This link joins a robot's roll joint to its wrist, and houses the wrist's motor. The datum is the wrist axis, at the link's centre.

- Root, 338 mm back: a ring 82 mm across with a 50 × 2 mm spigot and eight M4 threads on a 72 mm circle.
- The wrist is 56 mm wide, swings ±120°, and its tail sweeps 59 mm.
- One side: a reducer 70 mm across, nose 56 mm, seated 35.5 mm out, eight M3 on 63 mm.
- Other side: a bearing 65 × 7 mm, from 33 mm out.
- A motor 40 mm square and 91 mm long lies across, 96 mm back. Its plate sits 34 mm out on two M4, 27.5 mm above and below.
- A belt 9 mm wide joins motor and reducer, its middle 54 mm out.
- Hollow covers, 11.5 mm high, stand on both sides 51 mm out, over the belt and the motor's end, eight M3 each.
- A 6 mm harness runs inside. Its clip sits on the bearing's side, on an M3 39 mm back and 25 mm up.
- Zero marks: a 4 mm gauge pin passes through the reducer's side into the wrist, 44 mm back; a 6 mm gauge blade drops into the root's rim, underneath.
- Load: 150 N, 110 mm ahead; 34 N m of roll.
- Splash; 800 a year.

A hollow neck that opens into a fork with a motor bay is one closed shape, so I cast it in A356 in sand, lying flat over a single core. At 800 a year, patterns suit better than dies, whose steel cores couldn't be drawn out of the neck anyway. Machining comes from three sides: both covers' faces and the root. Then it is painted.

The neck is 57 mm across with 5 mm walls. On a 370 mm lever the 150 N gives 55.5 N m and about 6 MPa, so the wall is there for casting and stiffness.

The slot is 58.6 mm wide, 1.3 mm clear of the wrist on each side, and starts 65 mm back, beyond the tail's sweep. The fork's tip reaches 46 mm past the axis, which leaves a wall for the covers' end screws. The root flange is 8 mm thick and machined behind for the M4 heads. A cast bar across the neck's end takes the harness's tie.

The part in CadQuery (millimetres):

```python
"""Forearm. The origin lies on the roll joint's axis (J4), 410 mm behind the wrist axis (J5); -y is forward, z up, and the reducer's side is -x."""

import math
import cadquery as cq

FOREARM = 410
PITCH = {3: 0.5, 4: 0.7, 5: 0.8, 6: 1, 8: 1.25, 10: 1.5, 12: 1.75}
CLEAR = {3: 3.4, 4: 4.5, 5: 5.5, 6: 6.6, 8: 9, 10: 11, 12: 14}
STOCK = 2.5  # on cast faces that are machined
OVER, FACE_R = 6, 25  # a facing cut starts so far above its face; the face mill's radius
LEAD = 0.5  # lead-in chamfer of seats and spigots
TIGHT = 0.02
DRAFT = math.tan(math.radians(1.2))


class NOTCH:
    width, depth, corner = 6, 5, 2.2


class J5_ZERO:
    d, at, plug = 4, 44, 5


class R4:
    out_z = 20


class R5:
    od, pcd, n, screw, nose = 70, 63, 8, 3, 56


class J5_BELT:
    centres = 96


BRIDGE_D = 8  # cast bars that the harness is tied to
J4_SEAT = 42


class RING:  # J4 output ring
    od, thick, spigot, spigot_l, pcd = 82, 10, 50, 2, 72


ROOT = J4_SEAT + R4.out_z + RING.thick
ROOT_T = 8
ROOT_BLEND = [(32.8, 3), (30, 11), (0, 11)]  # radius, length: the flange runs into the neck, and the cut behind it leaves no step
FORK_HALF, FORK_R, SLOT_HALF, SLOT_FROM = 51, 41, 29.3, 345
FORK_TIP = 5  # the centre of the round tip lies so far beyond J5, which leaves a wall for the covers' screws
FOREARM_ROWS = [
    (ROOT + 4, 32, 32, 2),
    (110, 30.5, 30.5, 2),
    (150, 28.5, 28.5, 2),
    (195, 28.5, 28.5, 2),
    (230, 31, 31.5, 2.2),
    (251, 37, 35, 2.8),
    (266, 51, 38, 4.5),
    (278, 63, 40, 6.5),
    (300, 70, FORK_R, 8),
    (350, 70, FORK_R, 8),
    (FOREARM + FORK_TIP, 70, FORK_R, 8),
]
NECK_ROOM_ROWS = [
    (ROOT - 20, 22.5, 22.5, 2),
    (110, 23.5, 23.5, 2),
    (205, 23.5, 23.5, 2),
    (240, 25, 26, 2.2),
    (260, 30, 30, 2.8),
    (278, 42, 33, 4),
    (298, 43, 34, 4.5),
]
J5_SEAT, J5_MOTOR_X, BELT_CHANNEL = -35.5, -34, 43
J5_MOTOR_AT = FOREARM - J5_BELT.centres


class J5_PLATE:
    width, height = 44, 66
    slots = [(0, -27.5), (0, 27.5)]


FOREARM_BRIDGE = (-6, -254, -8)
FORK_CLIP = (39, 25)  # from J5, under the idle side's cover
SCREW_LINE = 36.5  # the covers' screws follow the fork's rim
TIP_SCREW = SCREW_LINE * math.sin(math.radians(45))
SIDE_SCREWS = [(-127, 27), (-88, SCREW_LINE), (-28, SCREW_LINE), (FORK_TIP + TIP_SCREW, TIP_SCREW)]  # x, y from J5


class SIDE_COVER:
    screws = [(x, side * y) for x, y in SIDE_SCREWS for side in (1, -1)]


class BEARING:  # idle side of J5
    od, width, at = 65, 7, 33


class J5_CLIP:
    screw = 3


def right(x=0, y=0, z=0):
    return cq.Plane((x, y, z), (0, 1, 0), (1, 0, 0))


def left(x=0, y=0, z=0):
    return cq.Plane((x, y, z), (0, -1, 0), (-1, 0, 0))


def front(x=0, y=0, z=0):
    return cq.Plane((x, y, z), (1, 0, 0), (0, -1, 0))


def rear(x=0, y=0, z=0):
    return cq.Plane((x, y, z), (-1, 0, 0), (0, 1, 0))


def circle_of(pcd, count):
    """A bolt circle; it straddles the x axis."""
    angles = [math.radians((180 + 360 * k) / count) for k in range(count)]
    return [(pcd / 2 * math.cos(a), pcd / 2 * math.sin(a)) for a in angles]


def oblong(width, height, radius):
    return cq.Sketch().rect(width, height).vertices().fillet(radius)


def turned(plane, profile, points=((0, 0),)):
    """A profile of (radius, height) corners, revolved about the plane's normal at each point."""
    solid = cq.Workplane("XZ").polyline(profile).close().revolve(360, (0, 0), (0, 1)).val()
    return cq.Workplane(plane).pushPoints(list(points)).eachpoint(lambda loc: solid.moved(loc), True)


def rod(plane, d, low, high, at=(0, 0)):
    return cq.Workplane(plane).workplane(offset=low).center(*at).circle(d / 2).extrude(high - low)


def pocket(plane, width, height, corner, floor, top, at=(0, 0)):
    return (
        cq.Workplane(plane)
        .workplane(offset=floor)
        .center(*at)
        .placeSketch(oblong(width, height, corner))
        .extrude(top - floor)
    )


def bore(plane, d, floor, top=0, fit=False):
    r = d / 2
    mouth = [(r, top - LEAD), (r + LEAD, top)] if fit else [(r, top)]
    return turned(plane, [(0, floor), (r, floor), *mouth, (0, top)])


def drilled(plane, d, points, depth, top=0, core=None, beyond=0):
    """Holes with a drill's tip; a smaller core may run on beyond their depth."""
    r = d / 2
    core = core or r
    end = top - depth - beyond
    step = [(core, top - depth), (r, top - depth)] if core < r else []
    tip = end - core * math.tan(math.radians(20))
    return turned(plane, [(0, tip), (core, end), *step, (r, top), (0, top)], points)


def tapped(plane, d, points, depth, top=0):
    return drilled(plane, d, points, depth, top, core=(d - PITCH[d]) / 2, beyond=2 * PITCH[d])


def section(x, y0, y1, half, n, slope):
    """A link's outline at x: y0 to y1 along the parting, half to each side of it. n: 2 an ellipse, 6 nearly square."""
    y, wide, edges = (y0 + y1) / 2, (y1 - y0) / 2, []
    lean = min(slope * half, 0.6 * wide)
    for high in (half, -half):
        fine = []
        for k in range(401):
            t = k * math.pi / 400
            r = math.sin(t) ** (2 / n) if 0 < k < 400 else 0
            across = math.copysign(abs(math.cos(t)) ** (2 / n), math.cos(t))
            fine.append((x, y + (wide - lean * r) * across, high * r))
        run = [0]
        for a, b in zip(fine, fine[1:]):
            run.append(run[-1] + math.dist(a, b))
        points = [cq.Vector(*fine[0])]
        for k in range(1, 16):
            s = run[-1] * k / 16
            i = max(j for j, length in enumerate(run) if length <= s)
            a, b = cq.Vector(*fine[i]), cq.Vector(*fine[i + 1])
            points.append(a + (b - a) * ((s - run[i]) / (run[i + 1] - run[i])))
        points.append(cq.Vector(*fine[-1]))
        ways = [cq.Vector(0, -lean, way * high).normalized() * (run[-1] / 16) for way in (1, -1)]
        edges.append(cq.Edge.makeSpline(points, tangents=ways, parameters=list(range(17)), scale=False))
    return cq.Wire.assembleEdges(edges)


def even(rows, step):
    """Rows at even steps, on curves that pass through the given ones and never overshoot them."""
    steps = [math.hypot(b[0] - a[0], max(abs(v - u) for u, v in zip(a[1:4], b[1:4]))) for a, b in zip(rows, rows[1:])]
    rates = [[(v - u) / h for u, v in zip(a, b)] for a, b, h in zip(rows, rows[1:], steps)]
    slopes = [
        rates[0],
        *([2 * p * q / (p + q) if p * q > 0 else 0 for p, q in zip(a, b)] for a, b in zip(rates, rates[1:])),
        rates[-1],
    ]
    out, count = [], max(round(sum(steps) / step), 6)
    for i in range(count):
        s, k = i * sum(steps) / (count - 1), 0
        while k < len(steps) - 1 and s > steps[k]:
            s, k = s - steps[k], k + 1
        t, h = s / steps[k], steps[k]
        out.append([
            (1 + 2 * t) * (1 - t) ** 2 * a + t * (1 - t) ** 2 * h * p + t * t * (3 - 2 * t) * b + t * t * (t - 1) * h * q
            for a, b, p, q in zip(rows[k], rows[k + 1], slopes[k], slopes[k + 1])
        ])
    return out


def body(rows, plane, draft=1.3 * DRAFT, step=11):
    """A smooth solid along the plane's x through rows (x, y0, y1, half, n); the plane is its parting."""
    rows = even(rows, step)
    near = [(rows[max(k - 1, 0)], rows[min(k + 1, len(rows) - 1)]) for k in range(len(rows))]
    steep = [min(math.hypot(1, max(abs(b[1] - a[1]), abs(b[2] - a[2])) / (b[0] - a[0])), 4) for a, b in near]
    solid = cq.Solid.makeLoft([section(*row, draft * s) for row, s in zip(rows, steep)])
    return cq.Workplane(obj=solid.moved(cq.Location(plane)))


def centred(rows):
    return [(x, -wide, wide, half, n) for x, wide, half, n in rows]


LEVEL = cq.Plane((0, 0, 0), (0, -1, 0), (0, 0, 1))
J5_PLATE_SEAT = -FORK_HALF - J5_MOTOR_X


def forearm_skin():
    *rows, (centre, wide, half, n) = FOREARM_ROWS
    tip = [
        (centre + half * math.sin(math.radians(a)), wide, half * math.cos(math.radians(a)), n)
        for a in (0, 8, 16, 25, 35, 45, 55, 65, 75, 83)
    ]
    side, lean = FORK_HALF + STOCK, 60 * DRAFT
    sides = (
        cq.Workplane(front())
        .polyline([(side + lean, 0), (side, 60), (-side, 60), (-side - lean, 0), (-side, -60), (side, -60)])
        .close()
        .extrude(500)
    )
    levels = [
        oblong(2 * (SLOT_HALF + out), 140 + 2 * out, 3 + out).moved(cq.Location(cq.Vector(0, -SLOT_FROM - 70, z)))
        for z, out in ((-60, lean), (0, 0), (60, lean))
    ]
    slot = cq.Workplane("XY").placeSketch(*levels).loft(ruled=True)
    flange = turned(front(), [
        (0, ROOT - STOCK),
        (RING.od / 2, ROOT - STOCK),
        (RING.od / 2, ROOT + ROOT_T + 1.6),
        *((r, ROOT + ROOT_T + y) for r, y in ROOT_BLEND),
    ])
    return body(centred(rows + tip), LEVEL, step=9).intersect(sides).cut(slot).union(flange)


def forearm_room():
    out = FORK_HALF + OVER
    room = body(centred(NECK_ROOM_ROWS), LEVEL, draft=0, step=14)
    room = room.union(pocket(left(), 48, 64, 7, -out, out, (J5_MOTOR_AT, 0)))  # motor bay
    for z in (-1, 1):
        room = room.cut(pocket(left(), 22, 20, 4, 20, STOCK - J5_MOTOR_X, (J5_MOTOR_AT, z * 32.5)))  # ledges for the motor plate
        for x in (-out - 1, 38):
            room = room.cut(rod(left(), 11, x, x + out - 37, (FOREARM + SIDE_COVER.screws[0][0], z * 28)))  # bosses for the covers
    room = room.union(pocket(left(), 30, 34, 5, -out, out, (J5_MOTOR_AT - 18, 0)))  # way for the motor's sockets
    for low, high in ((BELT_CHANNEL, out), (-out, -37)):  # channels for the belt and for the wrist's wires
        room = room.union(
            cq.Workplane(left()).workplane(offset=low).center(FOREARM - 50, 0).rect(70, 40).extrude(high - low)
        )
    room = room.union(turned(
        left(0, -FOREARM),
        [(0, -out), (33, -out), (33, -44), (25.5, -44), (25.5, 38), (33, 38), (33, out), (0, out)],
    ))
    # a bar across the room, with a horn for a cable tie
    x, y, z = FOREARM_BRIDGE
    return room.cut(rod(right(x, y + 13, z), BRIDGE_D + 1, -140, 140)).cut(rod(front(x, y, z), BRIDGE_D, -13, 6))


belt = left(-FORK_HALF, -FOREARM)
belt_side = [
    # cover face
    pocket(belt, 210, 96, FACE_R, 0, OVER, (-57, 0)),
    # reducer recess, seat and threads
    bore(belt, R5.od + 1, -FORK_HALF - J5_SEAT),
    bore(belt, R5.nose, SLOT_HALF - 1 - FORK_HALF, -FORK_HALF - J5_SEAT, fit=True),
    tapped(belt, R5.screw, circle_of(R5.pcd, R5.n), 7, -FORK_HALF - J5_SEAT),
    # motor plate seat and threads
    pocket(belt, J5_PLATE.width + 7, J5_PLATE.height + 1, 7, J5_PLATE_SEAT, 0, (-J5_BELT.centres, 0)),
    tapped(belt, 4, [(x - J5_BELT.centres, y) for x, y in J5_PLATE.slots], 8.5, J5_PLATE_SEAT),
    # zero pin hole, reamed, and the thread for its plug
    drilled(belt, J5_ZERO.d, [(-J5_ZERO.at, 0)], 15, BELT_CHANNEL - FORK_HALF, core=J5_ZERO.d / 2 - 0.1, beyond=1),
    tapped(belt, J5_ZERO.plug, [(-J5_ZERO.at, 0)], 6.3, BELT_CHANNEL - FORK_HALF),
    # cover threads
    tapped(belt, 3, SIDE_COVER.screws, 6),
]

idle = right(FORK_HALF, -FOREARM)
idle_side = [
    # cover face
    pocket(idle, 210, 96, FACE_R, 0, OVER, (57, 0)),
    # bearing recess, bearing seat and trunnion way
    bore(idle, R5.od + 3, BEARING.at + BEARING.width + 1 - FORK_HALF),
    bore(idle, BEARING.od - TIGHT, BEARING.at - FORK_HALF, BEARING.at + BEARING.width + 1 - FORK_HALF, fit=True),
    bore(idle, BEARING.od - 4, SLOT_HALF - 1 - FORK_HALF, BEARING.at - FORK_HALF),
    # clip thread
    tapped(idle, J5_CLIP.screw, [FORK_CLIP], 6),
    # cover threads
    tapped(idle, 3, [(-x, y) for x, y in SIDE_COVER.screws], 6),
]

back = rear(0, -ROOT)
screw_face = RING.pcd / 2 - 3.7
root = [
    # root face and pilot
    bore(back, RING.od + 6, 0, OVER),
    bore(back, RING.spigot, -RING.spigot_l - 3, fit=True),
    # zero notch for the gauge blade
    pocket(back, NOTCH.width, 2 * NOTCH.width, NOTCH.corner, -ROOT_T - 1, 0, (0, -(RING.od / 2 - NOTCH.depth + NOTCH.width))),
    # screw face behind the flange
    turned(back, [
        (screw_face, -ROOT_T - 5),
        (screw_face + 12, -ROOT_T - 5),
        (screw_face + 12, -ROOT_T),
        (screw_face, -ROOT_T),
    ]),
    # screw holes
    drilled(back, CLEAR[4], circle_of(RING.pcd, 8), ROOT_T + 1),
]

forearm = forearm_skin().cut(forearm_room())
tools = [tool for feature in belt_side + idle_side + root for tool in feature.vals()]

result = cq.Workplane(obj=forearm.val().cut(*tools))
```
